Two of these form the long sides of a tapered kalimba box, so we need 6,000 a year. Each stands between a top and a back panel that are 29 mm apart, and is glued to both. The panels are 210 mm long, 119.6 mm wide at the head and 149 mm at the foot, which makes 4° of taper a side, and have 3 mm corner radii that the wall should follow. At the two ends it meets cross walls 8 mm thick with plain square ends, flush with the ends of the box; they are 109.6 mm long at the head and 139 mm at the foot, centred. They must not be pushed inward when the box is squeezed. Near the head, a block inside the box leaves 8.2 mm for the wall's thickness.

I use teak strip, 8 mm thick and 29 mm high, which leaves a wide glue face for both panels. It is sawn to length at the taper angle.

The cross walls are 10 mm shorter than the box is wide, so each side wall keeps a lip of about 5 mm outside them. Behind the lip, a rebate 8 mm long and about 3 mm deep takes the cross wall's end. Its shoulder stops that wall from moving inward, which matters because end grain glues poorly.

The floor of the rebate runs parallel to the box's centre line and not to the wall, so square-cut cross walls seat fully. The router cuts it with the wall held on a 4° wedge. The outer corners get the panels' 3 mm radius.

Top and bottom are alike, so the same piece turned over serves the other side.

The part in CadQuery (millimetres):

```python
"""Side wall. The right wall, about the middle of its outer face; turned over, it is the left one."""

from math import cos, radians, tan
import cadquery as cq

LENGTH, FOOT_W, HEIGHT = 210, 149, 40
TAPER = 4  # degrees a side
CORNER_R = 3
BOARD_T = 6
BACK_T, WALL_T = 5, 8
LIP = 5  # what the rebate for an end wall leaves of a side wall
WALL_H = HEIGHT - BOARD_T - BACK_T
HEAD_W = FOOT_W - 2 * LENGTH * tan(radians(TAPER))
MID_W = (HEAD_W + FOOT_W) / 2

head, foot = cq.Vector((HEAD_W - MID_W) / 2, LENGTH / 2), cq.Vector((FOOT_W - MID_W) / 2, -LENGTH / 2)
inward = cq.Vector(-WALL_T / cos(radians(TAPER)), 0)
plane = cq.Plane.XY().rotated((0, 0, -TAPER))

rebate = cq.Vector(-LIP - WALL_T / 2, 0)
rebates = (
    cq.Workplane(plane)
    .pushPoints([head + rebate, foot + rebate])
    .rect(WALL_T, 2 * WALL_T)
    .extrude(WALL_H / 2, both=True)
)
wall = (
    cq.Workplane(plane)
    .polyline([foot, head, head + inward, foot + inward])
    .close()
    .extrude(WALL_H / 2, both=True)
    .cut(rebates)
    .edges("|Z and >X")
    .fillet(CORNER_R)
)

result = wall
```
